- Encloses a walking robot's computer, steadies both front hip servos and braces the camera neck.
- Datum: x forward from the body's centre, z = 0 on the servos' upper flanges.
- Servo axes (121, ±65), facing out at 45 degrees; M2 holes 36 inboard, 8 either side, with a lead between. The servos' covers, 20.6 wide, rise to z = 3 as far as 33 inboard. Guards, 52 wide, fill the space outward from 39.2 inboard, except the middle 22 mm below z = 17.
- Rear shell: ends at x = 35.3. Columns 9 mm wide at (28.5, ±42.5), top z = 21.6, front-to-back from x = 24; M3 threads. Its 2.4 mm ears lie on M3 posts at (44, ±34).
- 70 N at each of these four joints.
- Neck: back face x = 149, M3 holes (±10, z = 25), 20 N fore and aft.
- Deck: underside z = 44.4, M3 screws at (44, ±26), (88, ±35).
- Computer: 66 wide, x = 51 to 81, up to z = 42; its USB sockets reach the deck.
- The lid behind tilts as it opens. Five yearly.

Four joints at 70 N matter more here than the cover itself. Two lugs, 4 mm thick and 8.4 wide, lie on the rear shell's columns and hook 3 mm down behind them with 0.15 mm play. At the screw hole 70 N / (4 x 5) is 3.5 MPa. Two ears below share the posts' screws.

The hull is PETG, printed on its lower rim and prow, with support under the hooked lugs, the deck's seats, and the ears and back flanges, which start 2.4 mm above the bed. Its walls are 2 mm and slope in to the deck. The upper back edge leans forward so that the lid can tilt.

A 7 mm thick ledge inside the nose backs the 4 mm lugs on the servo tails and the root of the prow. The prow, 30 mm wide and 7 thick, reaches the neck and turns up into a 6 mm flange. There 20 N x 18 mm / 180 mm3 gives 2 MPa, and an 8 mm fillet eases the corner. Traps hold the neck's M3 nuts, so one driver tightens them from the front.

The model, in build123d:

```python
"""Front hull. Shell round the computer, with seats for the deck and a prow that braces the neck."""

from build123d import *

M2_CLEAR = 2.3
M3_CLEAR = 3.4
INSERT_D = 4
INSERT_HOLE = 7
BOSS_D = 9
WALL, LEAD_IN, MOUTH = 2, 0.5, 0.3
SERVO_TAIL = 38.5
FLANGE_Z = 16
TAIL_HOLES = [(36, -8), (36, 8)]
HIP_Z = 63
HIP_X, HIP_Y, MID_Y = 121, 65, 105
LEGS = {"right rear": (-HIP_X, -HIP_Y, -135, (-195, -75), -137, 87, -5.5),
        "right middle": (0, -MID_Y, -90, (-135, -45), -131, 91, -6),
        "right front": (HIP_X, -HIP_Y, -45, (-105, -15), -79, 91, 14),
        "left rear": (-HIP_X, HIP_Y, 135, (75, 195), 76, 90, -6),
        "left middle": (0, MID_Y, 90, (45, 135), 102, 88, -5.8),
        "left front": (HIP_X, HIP_Y, 45, (15, 105), 96, 89, -6)}
BODY_END = 110
BODY_HALF = 51
SPLIT_X = 35
SPLIT_GAP = 0.3
FRONT_PLAN = [(SPLIT_X - 5, BODY_HALF), (79, BODY_HALF), (BODY_END, 20)]
BAND_Z = HIP_Z + FLANGE_Z
SEAM_Z = 105
HULL_POSTS = [(44, -34), (44, 34)]
TRAY_T, LUG_T, LUG_W, LUG_END = 2.4, 4, 21.4, 33.3
NOTCH_W, NOTCH_H, NOTCH_END = 9, 16, 54  # way of each leg's lead
SPLICE_IN = 38
SPLICE_X, SPLICE_Z, SPLICE_LIP, SPLICE_PLAY = 28.5, 100.6, 3, 0.15  # a lug of the hull hooks over a column of the rear shell
SPLICE_SCREWS = [(SPLICE_X, side * (SPLICE_IN + BOSS_D / 2)) for side in (-1, 1)]
HULL_BACK = SPLIT_X + SPLIT_GAP
RIM_W = 13  # ledge inside the hull's nose
DECK_Z = 123.4
DECK_HALF = 41
DECK_BACK = 38
DECK_END = 99
SHOULDER_Z = 106
DECK_SCREWS = [(44, -26), (44, 26), (88, -35), (88, 35)]
PROW_W, PROW_T, PROW_FLANGE, PROW_SCREWS = 30, 7, 6, [(-10, 104), (10, 104)]
TRAP_FLATS, TRAP_DEPTH = 5.8, 2  # for an M3 nut
NECK_X = 149
X = Vector(1, 0, 0)
ON_FLOOR = (Align.CENTER, Align.CENTER, Align.MIN)
HANGING = (Align.CENTER, Align.CENTER, Align.MAX)
FROM_BACK = (Align.MIN, Align.CENTER, Align.CENTER)
HIPS = {leg: Pos(x, y) * Rot(0, 0, way) for leg, (x, y, way, *_) in LEGS.items()}
FRONT_HIPS = [hip for leg, hip in HIPS.items() if "front" in leg]


def both_sides(half):
    """A whole outline from its half on +y."""
    return [(x, -y) for x, y in half] + half[::-1]


def faceted(plan, bottom, top, facets, inset=0):
    """An upright prism cut by facets, each through three points and mirrored across the middle; with inset, the room inside."""
    with BuildPart() as prism:
        with BuildSketch(Plane.XY.offset(bottom)):
            Polygon(*both_sides(plan), align=None)
            if inset:
                offset(amount=-inset, kind=Kind.INTERSECTION)
        extrude(amount=top - bottom)
        for corners in facets:
            for side in (1, -1):
                a, b, c = (Vector(x, side * y, z) for x, y, z in corners)
                out = (b - a).cross(c - a).normalized()
                out = out if out.Z > 0 else -out
                if side > 0 or abs(out.Y) > 1e-6:
                    split(bisect_by=Plane(a - out * inset, z_dir=out), keep=Keep.BOTTOM)
    return prism.part


def add_bosses(spots, base, height, d=BOSS_D, bore=INSERT_D, depth=INSERT_HOLE):
    """Upright bosses, bored from their tops."""
    with Locations(*[(x, y, base + height) for x, y in spots]):
        Cylinder(d / 2, height, align=HANGING)
        Cylinder(bore / 2, depth, align=HANGING, mode=Mode.SUBTRACT)
        Cone(bore / 2, bore / 2 + MOUTH, MOUTH, align=HANGING, mode=Mode.SUBTRACT)


def add_hip_lugs(hips):
    """Two lugs over each hip servo's tail flange, and between them a notch for the leg's lead."""
    with Locations(*hips):
        with Locations((-LUG_END, 0)):
            Box(SERVO_TAIL + WALL + 0.5 - LUG_END, LUG_W, LUG_T, align=(Align.MAX, Align.CENTER, Align.MIN))
        Box(2 * NOTCH_END, NOTCH_W, NOTCH_H, align=ON_FLOOR, mode=Mode.SUBTRACT)
        with Locations(*[(-x, y) for x, y in TAIL_HOLES]):
            Cylinder(M2_CLEAR / 2, LUG_T, align=ON_FLOOR, mode=Mode.SUBTRACT)


def add_splice_flanges(thickness):
    """A flange inside each wall, where rear shell and hull meet face to face."""
    with BuildSketch(Plane.YZ.offset(HULL_BACK)) as flanges:
        with Locations((SPLICE_IN, TRAY_T)):
            Rectangle(BODY_HALF - SPLIT_GAP - SPLICE_IN, SEAM_Z - BAND_Z - TRAY_T, align=Align.MIN)
        mirror(about=Plane.YZ)
    extrude(flanges.sketch, thickness, dir=X)


height, shoulder = DECK_Z - BAND_Z, SHOULDER_Z - BAND_Z
slopes = [((0, BODY_HALF, shoulder), (9, BODY_HALF, shoulder), (0, DECK_HALF, height)),
          ((BODY_END, 0, shoulder), (BODY_END, 9, shoulder), (DECK_END, 0, height))]
with BuildPart() as part:
    add(faceted(FRONT_PLAN, 0, height, slopes))
    add(faceted(FRONT_PLAN, 0, height, slopes, WALL), mode=Mode.SUBTRACT)
    split(bisect_by=Plane.YZ.offset(HULL_BACK))
    split(bisect_by=Plane((HULL_BACK, 0, shoulder), z_dir=(height - shoulder, 0, HULL_BACK - DECK_BACK)))  # room for the lid to tilt
    add_splice_flanges(HULL_POSTS[0][0] + BOSS_D / 2 - HULL_BACK)
    # Two hooked lugs above and the ears on the posts below carry the body's twist, 70 N each on three feet
    with BuildSketch(*[Plane.XZ.offset(y) for _, y in SPLICE_SCREWS]), Locations((0, SPLICE_Z - BAND_Z)):
        hook = SPLICE_X - BOSS_D / 2 - SPLICE_PLAY
        Polygon((HULL_BACK, 0), (HULL_BACK, LUG_T), (hook - SPLICE_LIP, LUG_T), (hook - SPLICE_LIP, -SPLICE_LIP),
                (hook - 2 * LEAD_IN, -SPLICE_LIP), (hook, 2 * LEAD_IN - SPLICE_LIP), (hook, 0), align=None)
    extrude(amount=BOSS_D / 2 - SPLIT_GAP, both=True)
    with Locations(*[(x, y, SPLICE_Z - BAND_Z) for x, y in SPLICE_SCREWS]):
        Hole(M3_CLEAR / 2, LUG_T)
    with Locations((DECK_BACK, 0, height - 4)):
        Box(3, 2 * DECK_HALF, 8, align=FROM_BACK)
    add_bosses(DECK_SCREWS, height - 8, 8, depth=8)
    with BuildSketch():  # a ledge backs the hips' lugs and the prow
        nose = both_sides(FRONT_PLAN[1:])
        Polygon(*nose, align=None)
        with Locations((-RIM_W, 0)):
            Polygon(*nose, align=None, mode=Mode.SUBTRACT)
    extrude(amount=PROW_T)
    add_hip_lugs(FRONT_HIPS)
    with BuildSketch(Plane.XY.offset(TRAY_T)):  # ears that lie on the rear shell's
        x, y = HULL_POSTS[1]
        with Locations((x, y)):
            Circle(BOSS_D / 2)
            Rectangle(BOSS_D, BODY_HALF - y, align=(Align.CENTER, Align.MIN))
            Circle(M3_CLEAR / 2, mode=Mode.SUBTRACT)
        mirror(about=Plane.XZ)
    extrude(amount=TRAY_T)
    with BuildSketch(Plane.XZ) as prow:
        flange, top = NECK_X - PROW_FLANGE, PROW_SCREWS[0][1] + 5 - BAND_Z
        Polygon((BODY_END, 0), (NECK_X, 0), (NECK_X, top), (flange, top), (flange, PROW_T), (BODY_END, PROW_T), align=None)
        fillet(prow.vertices().sort_by_distance((flange, PROW_T))[0], 8)
    extrude(amount=PROW_W / 2, both=True)
    with Locations(Plane.YZ.offset(NECK_X)), Locations(*[(y, z - BAND_Z) for y, z in PROW_SCREWS]):
        Hole(M3_CLEAR / 2, PROW_FLANGE)
    with BuildSketch(Plane.YZ.offset(flange)), Locations((0, -BAND_Z)), Locations(*PROW_SCREWS):
        RegularPolygon(TRAP_FLATS / 2, 6, major_radius=False, rotation=30)
    extrude(amount=TRAP_DEPTH, mode=Mode.SUBTRACT)

result = part.part
```
